Two joints of a robot arm need a toothed wheel on the hollow input shaft of their reducer. One wheel should serve both, so we need 2,400 a year.

Datum is the shaft's end face, outward positive. The shaft end is Ø42 outside for 5.6 mm, Ø29 inside, with six M3 threads 4.5 deep on Ø35.5. A Ø25.4 tube runs through the shaft at one joint and must pass the wheel too.

The belts are round-toothed, 5 mm pitch, 9 wide. Their middles run at 1.5 mm at the waist and 10.3 mm at the shoulder. The waist motor has 36 teeth and drives 1 to 1; the shoulder motor has 24 and is slowed 1.5 to 1. The motor wheels have flanges.

At the shoulder the wheel turns inside a Ø62 hole, and a cover lies about 19 mm out. Peak torque is 3.2 N m, belt pull 111 N. It runs dry.

Both ratios give 36 teeth, an outside diameter of 56.2 mm, and 2.9 mm of air in the Ø62 hole. I cut the wheel from toothed 6063-T6 bar, so no teeth are cut here; turning and drilling finish it.

The teeth run from -3.5 to 15.5 mm. That covers both belt positions, -3 to 6 and 5.8 to 14.8, so one piece fits both joints. The motor wheels' flanges guide the belts, and this one stays plain.

A Ø42 recess, 3.5 deep, centres it on the shaft. An 8 mm web with a Ø29 bore lies against the end face and lets the tube through. Six M3 x 12 screws reach 4 mm into the shaft's 4.5 mm threads. At peak they share 3.2 / 0.01775 = 180 N, which their friction carries easily. Their heads lie in a Ø42 counterbore, and 5 mm of metal is left between it and the tooth gaps.

The model, in build123d:

```python
"""Pulley 36."""

import math
from collections import namedtuple
from types import SimpleNamespace as Sizes
from build123d import *

ON_AXIS = ((0, 0),)
LEAD_IN = 0.5
PITCH = {2: 0.4, 2.5: 0.45, 3: 0.5, 4: 0.7, 5: 0.8, 6: 1, 10: 1.5, 16: 1.5}  # M16 is a fine thread
CLEARANCE = {2: 2.4, 2.5: 2.9, 3: 3.4, 4: 4.5, 5: 5.5, 10: 11}
OUTPUT_PIN = Sizes(d=4, head=6, length=12, sunk=5, collar=())
UNIT_25 = Sizes(od=115, flange=9, pcd=102, screws=12, m=4, start=15, body=90, spigot=90, depth=27.5, top=17, output=21, out_from=2.3, out_d=76, out_pcd=57,
                out_angles=range(15, 360, 30), pins=(0,), pin=OUTPUT_PIN, out_m=4, out_depth=6, shaft=35, in_d=42, in_end=-33.5, in_pcd=35.5, bore=29, grams=(1428, 420, 200))
UNIT_20 = Sizes(od=95, flange=8, pcd=84, screws=12, m=3, start=15, body=74, spigot=74, depth=25.5, top=15, output=19, out_from=2.3, out_d=62, out_pcd=46,
                out_angles=[22.5 + 45 * k for k in range(8)], pins=(0,), pin=OUTPUT_PIN, out_m=4, out_depth=6, shaft=26, in_d=34, in_end=-31.5, in_pcd=27.5, bore=21, grams=(938, 276, 95))
INPUT_M = 3
J2_BELT = Sizes(pitch=5, length=375, width=9, driven=36, driver=24, at=10.3, start=-3.5, end=15.5)
J3_BELT = Sizes(pitch=5, length=410, width=9, driven=27, driver=19, at=10.3, start=-2, end=15.2)
TOOTH = {5: Sizes(line=0.57, back=1.74, high=1.94, radius=1.45, flange=2, cheek=0.8), 3: Sizes(line=0.38, back=1.18, high=1.15, radius=0.86, flange=1.4, cheek=0.5)}
FLANK, FLANK_PLAY, TIP_PLAY = 10, 0.01, 0.1  # a tooth's flank in degrees; a groove's play on each flank, and under the tooth
PULLEY_WEB = 8


def ring(pcd, angles, centre=(0, 0)):
    """Spots on a bolt circle."""
    return [(centre[0] + pcd / 2 * math.cos(math.radians(a)), centre[1] + pcd / 2 * math.sin(math.radians(a))) for a in angles]


def spaced(count, start=0):
    return [start + k * 360 / count for k in range(count)]


def pitch_radius(belt, teeth):
    return teeth * belt.pitch / math.tau


def at(side, height, spot=(0, 0)):
    """A place whose z looks out of one side, such as "-X"; spot lies on the two other axes."""
    k, origin, normal = "XYZ".index(side[1]), list(spot), [0, 0, 0]
    origin.insert(k, height)
    normal[k] = int(side[0] + "1")
    return Plane(origin, x_dir=(1, 0, 0) if k else (0, 1, 0), z_dir=normal).location


def tangents(circles):
    """The direction from each circle's centre to the tangent that leads on to the next circle."""
    return [math.atan2(b[1] - a[1], b[0] - a[0]) - math.acos((a[2] - b[2]) / math.dist(a[:2], b[:2])) for a, b in zip(circles, [*circles[1:], circles[0]])]


def hull(circles):
    """The face stretched round circles (u, v, radius), which are listed anticlockwise."""
    def rim(circle, way):
        return Vector(circle[0] + circle[2] * math.cos(way), circle[1] + circle[2] * math.sin(way))

    if len(circles) == 1:
        return Face(Wire.make_circle(circles[0][2], Plane((*circles[0][:2], 0))))
    ways, edges = tangents(circles), []
    for circle, after, start, end in zip(circles, [*circles[1:], circles[0]], [ways[-1], *ways], ways):
        edges.append(Edge.make_three_point_arc(rim(circle, start), rim(circle, start + (end - start) % math.tau / 2), rim(circle, end)))
        edges.append(Edge.make_line(rim(circle, end), rim(after, end)))
    return Face(Wire(edges))


def arc_slot(centre, radius, start, sweep, width):
    angles = (start, start + sweep / 2, start + sweep)
    outer, inner = ring(2 * radius + width, angles, centre), ring(2 * radius - width, angles, centre)
    first, _, last = ring(2 * radius, angles, centre)
    return Face(Wire([Edge.make_three_point_arc(*points) for points in (
        outer, (outer[2], *ring(width, [start + sweep + 90], last), inner[2]), inner[::-1], (inner[0], *ring(width, [start - 90], first), outer[0]))]))


def prism(axis, face, start, end):
    plane, way = {"X": (Plane.YZ, Vector(1, 0, 0)), "Y": (Plane.XZ, Vector(0, 1, 0)), "Z": (Plane.XY, Vector(0, 0, 1))}[axis]
    return Solid.extrude(Pos(way * start) * (plane * face), way * (end - start))


def spun(axis, profile, spot=(0, 0)):
    """A solid of revolution through (radius, height) points."""
    return at("+" + axis, 0, spot) * Solid.revolve(Face(Wire.make_polygon([(r, 0, h) for r, h in profile])), 360, Axis.Z)


Cut = namedtuple("Cut", "name kind axis top floor size spots fine", defaults=[ON_AXIS, None])


def pitch_of(cut):
    return cut.fine or PITCH[cut.size]


def cutters(cut):
    """The solids that a feature takes away."""
    _, kind, axis, top, floor, size, spots, _ = cut
    way = 1 if top > floor else -1
    if kind in ("face", "pocket", "back pocket"):
        return [prism(axis, Pos(*spot) * hull(size), top, floor) for spot in spots]
    if kind in ("groove", "back groove"):
        return [prism(axis, arc_slot(spot, *size), top, floor) for spot in spots]
    if kind == "ring":
        profile = [(size[0] / 2, top), (size[1] / 2, top), (size[1] / 2, floor), (size[0] / 2, floor)]
    elif kind == "bore":
        profile = [(0, top), (size / 2 + LEAD_IN, top), (size / 2, top - way * LEAD_IN), (size / 2, floor), (0, floor)]
    elif kind == "bevel":
        profile = [(size / 2 - abs(top - floor), top), (size / 2 + 1, top), (size / 2 + 1, floor), (size / 2, floor)]
    elif kind == "ream":
        drilled, bottom = round(size - 0.2, 1) / 2, floor - way * 0.6
        profile = [(0, top), (size / 2 + 0.3, top), (size / 2, top - way * 0.3), (size / 2, floor), (drilled, floor), (drilled, bottom), (0, bottom)]
    elif kind == "tap":
        core, bottom = (size - pitch_of(cut)) / 2, floor - way * 2 * pitch_of(cut)
        profile = [(0, top), (size / 2, top), (size / 2, floor), (core, floor), (core, bottom), (0, bottom)]
    elif kind == "sink":
        profile = [(0, top), (size / 2, top), (size / 2, floor), (0, floor - way * size / 2)]
    else:
        profile = [(0, top), (size / 2, top), (size / 2, floor), (0, floor)]
    return [spun(axis, profile, spot) for spot in spots]


def machine(cuts):
    """Takes features out of the part that is being built."""
    add([solid for cut in cuts for solid in cutters(cut)], mode=Mode.SUBTRACT)


Turned = namedtuple("Turned", "outer inner edge", defaults=[0.3])


def contour(steps, edge, outward):
    """The (radius, z) points along one side of a turned piece, with its outside corners chamfered."""
    heights, radii, points = steps[::2], [d / 2 for d in steps[1::2]], []
    for k, r in enumerate(radii):
        for z, way, other in ((heights[k], 1, k - 1), (heights[k + 1], -1, k + 1)):
            step = (r - radii[other]) * outward if 0 <= other < len(radii) else math.inf
            size = min(edge, step / 2) if r and step > 0 else 0
            if 0 < step < 0.15:  # too low for a shoulder: all of it is a lead-in
                points.append((r, z + way * 5 * step))
            else:
                points += [(r - outward * size, z), (r, z + way * size)][::way] if size else [(r, z)]
    return points


def turn(piece):
    """Adds a turned body to the part that is being built."""
    with BuildSketch(Plane.XZ) as half:
        Polygon(*contour(piece.outer, piece.edge, 1), *contour(piece.inner, piece.edge, -1)[::-1], align=None)
    revolve(half.sketch, Axis.Z)


def outside_radius(belt, teeth):
    return pitch_radius(belt, teeth) - TOOTH[belt.pitch].line


def tooth_outline(tooth, play=0, under=0):
    """Root, flank's end and tip of a round tooth, and the same back again: along the pitch line, and inward from it."""
    r, flank = tooth.radius + play, math.radians(FLANK)
    along, deep = r * math.cos(flank), tooth.high - tooth.radius + r * math.sin(flank)
    half = [(along + (deep + under) * math.tan(flank), tooth.line - under), (along, tooth.line + deep)]
    return [*((-s, inward) for s, inward in half), (0, tooth.line + tooth.high + under), *half[::-1]]


def tooth_edges(points):
    return [Edge.make_line(*points[:2]), Edge.make_three_point_arc(*points[1:4]), Edge.make_line(*points[3:])]


def groove(belt, teeth):
    """The pulley groove that lies on +x."""
    r = pitch_radius(belt, teeth)
    points = [((r - inward) * math.cos(s / r), (r - inward) * math.sin(s / r)) for s, inward in tooth_outline(TOOTH[belt.pitch], FLANK_PLAY, TIP_PLAY)][::-1]
    return Face(Wire([*tooth_edges(points), Edge.make_line(points[-1], points[0])]))


def grooves(belt, teeth, start, end):
    """Cuts a pulley's grooves into the part that is being built."""
    with BuildSketch(Plane.XY.offset(start)) as gaps:
        with PolarLocations(0, teeth):
            add(groove(belt, teeth))
    extrude(gaps.sketch, end - start, dir=(0, 0, 1), mode=Mode.SUBTRACT)


def pulley_blank(belt, unit):
    """The pulley that is screwed to a reducer's hollow input; z = 0 is on the input's end."""
    return (Turned((belt.start, round(2 * outside_radius(belt, belt.driven), 2), belt.end),
                   (belt.start, unit.in_d, 0, unit.bore, PULLEY_WEB, unit.in_pcd + 6.5, belt.end)),
            [Cut("screws", "drill", "Z", PULLEY_WEB, -0.5, CLEARANCE[INPUT_M], ring(unit.in_pcd, spaced(6)))])


PULLEYS = {"Pulley 36": (J2_BELT, UNIT_25), "Pulley 27": (J3_BELT, UNIT_20)}
name = "Pulley 36"

belt, unit = PULLEYS[name]
blank, cuts = pulley_blank(belt, unit)
with BuildPart() as pulley:
    turn(blank)
    machine(cuts)
    grooves(belt, belt.driven, belt.start, belt.end)

result = pulley.part
```
